A disinfection robot's battery slides in from behind on a table. Two identical holders must guide it sideways and stop it hopping when the robot crosses a sill.

Datum: the holder's seating plane, on the battery's centreline.
- Battery: 160 mm wide, 135 mm high, 11 kg; underside 44 mm above the datum. It must slide through freely, lengthwise.
- Fixing points: one M4 thread each side, 95 mm from the centreline, reached from above.
- A jolt lifts the battery with a force equal to its weight, 108 N, shared by both holders. They stand 110 mm apart, and the battery's middle lies 26 mm in front of the rear one.
- A self-adhesive cable clip with a 20 × 20 mm foot needs a flat, upright outer face 153 mm up.
- Room: 110 mm to each side of the centreline; cables pass 184 mm above the datum.
- Dry interior, 10 to 35 °C.
- 600 a year.

The battery has to pass through and be held down, so the holder is a hoop over it with a foot on each side. I bend it from 30 × 2 mm DC01 strip, drill the feet in a jig and zinc plate it. Four bends make the whole shape, with no welding.

Inside it is 163 mm wide and 180.5 mm high. That leaves 1.5 mm at each side of the battery and above it: enough to slide, too little to hop far.

The rear holder is nearer the battery's middle and takes 108 × 84 / 110 = 82 N of the jolt. On the top span that gives about 82 × 163 / 8 = 1,670 N mm. The section modulus is 30 × 2² / 6 = 20 mm³, so the stress is 84 MPa, well under the 140 MPa at which the softest DC01 yields.

The 30 mm width also takes the 20 mm clip. The feet end 103 mm out, inside the 110 allowed, and their 4.5 mm holes leave room for a screw head beside the bend. The top lies at 182.5 mm, under the cables.

CAD program (CadQuery, mm):

```python
"""Battery strap. A hoop that guides the battery and keeps it down."""

import cadquery as cq

SIDES = (1, -1)
CLEAR = {3: 3.4, 4: 4.5, 5: 5.5, 6: 6.6, 8: 9}  # clearance holes, ISO 273 medium
FLOOR_Z, FLOOR_T = 38, 6
FLOOR_TOP = FLOOR_Z + FLOOR_T
CASTOR_H = 85
BEAM_T = 6
BEAM_TOP = CASTOR_H + BEAM_T
BATTERY = (160, 310, 135)
BATTERY_PLAY = 1.5
BATTERY_TOP = BEAM_TOP + BATTERY[2]
TRAY_T = 3
STRAP_W = 30
STRAP_T = 2
STRAP_FOOT = 103
STRAP_SCREW_X = 95
STRAP_Z = FLOOR_TOP + TRAY_T
STRAP_REACH, STRAP_H = BATTERY[0] / 2 + BATTERY_PLAY + STRAP_T, BATTERY_TOP + BATTERY_PLAY + STRAP_T - STRAP_Z


def hat(width, height, foot, thickness, length):
    """A hat section on z = 0: width and height outside, feet out to foot on each side.

    The sheet is bent at one thickness inside, and length wide."""
    outer, inner = width / 2, width / 2 - thickness
    low, high = thickness / 2, height - thickness / 2
    return (
        cq.Workplane("XZ")
        .polyline([
            (-foot, 0), (-inner, 0), (-inner, height - thickness),
            (inner, height - thickness), (inner, 0), (foot, 0),
            (foot, thickness), (outer, thickness), (outer, height),
            (-outer, height), (-outer, thickness), (-foot, thickness),
        ])
        .close()
        .extrude(length / 2, both=True)
        # inside of the bends
        .edges("|Y")
        .filter(lambda e: abs(e.Center().x) < outer + low and low < e.Center().z < high)
        .fillet(thickness)
        # outside of the bends
        .edges("|Y")
        .filter(lambda e: abs(e.Center().x) < outer + low and not low < e.Center().z < high)
        .fillet(2 * thickness)
    )


screw_holes = (
    cq.Workplane("XY")
    .pushPoints([(s * STRAP_SCREW_X, 0) for s in SIDES])
    .circle(CLEAR[4] / 2)
    .extrude(STRAP_T)
)

strap = hat(2 * STRAP_REACH, STRAP_H, STRAP_FOOT, STRAP_T, STRAP_W).cut(screw_holes)

result = strap
```
